- Carries a pleated fine filter in the side of a pool robot's basket. Owners take it out to rinse or replace it.
- Datum: centre of the window, on the wall's outer face.
- Window: 104 × 130 mm, corner radius 6 mm, in a 3 mm plastic wall.
- Water flows from inside to outside, about 2.5 m³/h through this panel.
- Room: 10 mm behind the wall's inner face, where a leaf net hangs; 5 mm in front of the outer face.
- Filter medium: 30 µm polyester, pleated 7.4 mm deep, to be bonded in by heat. It needs support against the flow.
- No tools for fitting. Chlorinated water, brushing and hosing.
- 60,000 a year.

Because the water pushes outward, the frame goes in from inside and the flow presses its flange against the wall. The flange is 2 mm thick and laps the window by 4 mm all round, so it seals without a gasket.

Four barbs, 12 mm wide and 0.5 mm proud, snap over the wall's outer face and hold the frame when the pump is off. With backs flat on that face, a push from outside wouldn't free them, and an owner couldn't take the frame out without a tool. So the backs slope at 45°, and a thumb can push the barbs out one by one. The frame first slides 0.15 mm aside, which leaves 0.35 mm for the rim to bend. It is free there over 65 mm, from a corner to the middle rib. The slot is only about 12 mm long and leaves a strip of flange beside it, so I count the flange with the rim's wall and front border, with a second moment of area of about 170 mm⁴, and take 1400 N/mm² for PP. The ends turn with the next lengths of rim, which are about as long, so the stiffness is 96 × 1400 × 170 / 65³ = 83 N/mm, and the rim takes 29 N. With friction of 0.3 on the slope, the thumb pushes with 29 × 1.3 / 0.7, or about 54 N, which is a firm push. Barbs 0.7 mm proud would need about 85 N. The frame reaches 6 mm behind the wall and 2 mm in front, inside the room given.

The pleats lie in a rim with walls of about 2 mm. A star of ribs, 3 mm wide and 2 mm thick, supports them on the outflow side.

PP resists chlorine, and it softens at a heat that leaves polyester whole, so a hot tool can press it into the weave. Injection moulding in two halves is enough, since slots through the flange let the mould reach under the barbs. The cost is a narrow slit beside each barb, where some particles coarser than 30 µm can pass.

The model, in CadQuery:

```python
"""Short filter frame."""

from math import atan2, degrees, hypot, radians, tan
import cadquery as cq

THIN = 3  # the basket's wall
DRAFT = 0.6
FILTER_HEIGHT = 130
FILTER_SHORT = 104
FILTER_DEEP = 9
FILTER_BARB, FILTER_BARB_W = 0.5, 12

width = FILTER_SHORT
edge = width / 2


def filter_window(inset, at=0):
    """The filter's rounded outline, moved inward by inset, at height at."""
    return (
        cq.Sketch()
        .rect(width - 2 * inset, FILTER_HEIGHT - 2 * inset)
        .vertices()
        .fillet(max(6 - inset, 0.4))
        .moved(cq.Location(cq.Vector(0, 0, at)))
    )


def stepped(*levels):
    """A straight loft of the filter's outline through levels (place, inset)."""
    sections = [filter_window(inset, at) for at, inset in levels]
    return cq.Workplane("XY").placeSketch(*sections).loft(ruled=True)


def barb_slot(v):
    """An opening through the frame's flange, by which the mould undercuts a barb."""
    u_size, v_size = FILTER_BARB + 0.6, FILTER_BARB_W + 0.6
    narrowing = 2 * FILTER_DEEP * tan(radians(DRAFT))
    return (
        cq.Workplane("XY", origin=(edge + (FILTER_BARB - 0.2) / 2, v, -FILTER_DEEP))
        .rect(u_size, v_size)
        .workplane(offset=FILTER_DEEP)
        .rect(u_size - narrowing, v_size - narrowing)
        .loft(ruled=True)
    )


# the barbs' backs slope at 45 degrees, so that a thumb can push them out
barb = (
    (edge - 1, 0),
    (edge - 0.15, 0),
    (edge + FILTER_BARB, FILTER_BARB + 0.15),
    (edge + FILTER_BARB, FILTER_BARB + 0.35),
    (edge - 0.3, 2),
    (edge - 1, 2),
)

frame = cq.Workplane("XY", origin=(0, 0, -THIN - 2)).placeSketch(filter_window(-4)).extrude(2)
frame = frame.union(stepped((-FILTER_DEEP, 0.3), (-THIN - 2, 0.15), (-THIN, 0.15), (2, 0.25)))

for v in (-FILTER_HEIGHT / 4, FILTER_HEIGHT / 4):
    solid = (
        cq.Workplane("XZ", origin=(0, v + FILTER_BARB_W / 2, 0))
        .polyline(barb)
        .close()
        .extrude(FILTER_BARB_W)
    )
    frame = frame.union(solid).union(solid.mirror("YZ"))

frame = frame.cut(stepped((-FILTER_DEEP - 1, 2.2), (0, 2.3), (0.01, 6), (2.5, 6.1)))
for v in (-FILTER_HEIGHT / 4, FILTER_HEIGHT / 4):
    slot = barb_slot(v)
    frame = frame.cut(slot).cut(slot.mirror("YZ"))

ribs = cq.Sketch()
for u, v in (
    (width - 8, 0),
    (0, FILTER_HEIGHT - 8),
    (width - 9, FILTER_HEIGHT - 9),
    (width - 9, 9 - FILTER_HEIGHT),
):
    ribs = ribs.rect(hypot(u, v), 3, angle=degrees(atan2(v, u)))
frame = frame.union(cq.Workplane("XY").placeSketch(ribs.clean()).extrude(2))

result = frame
```
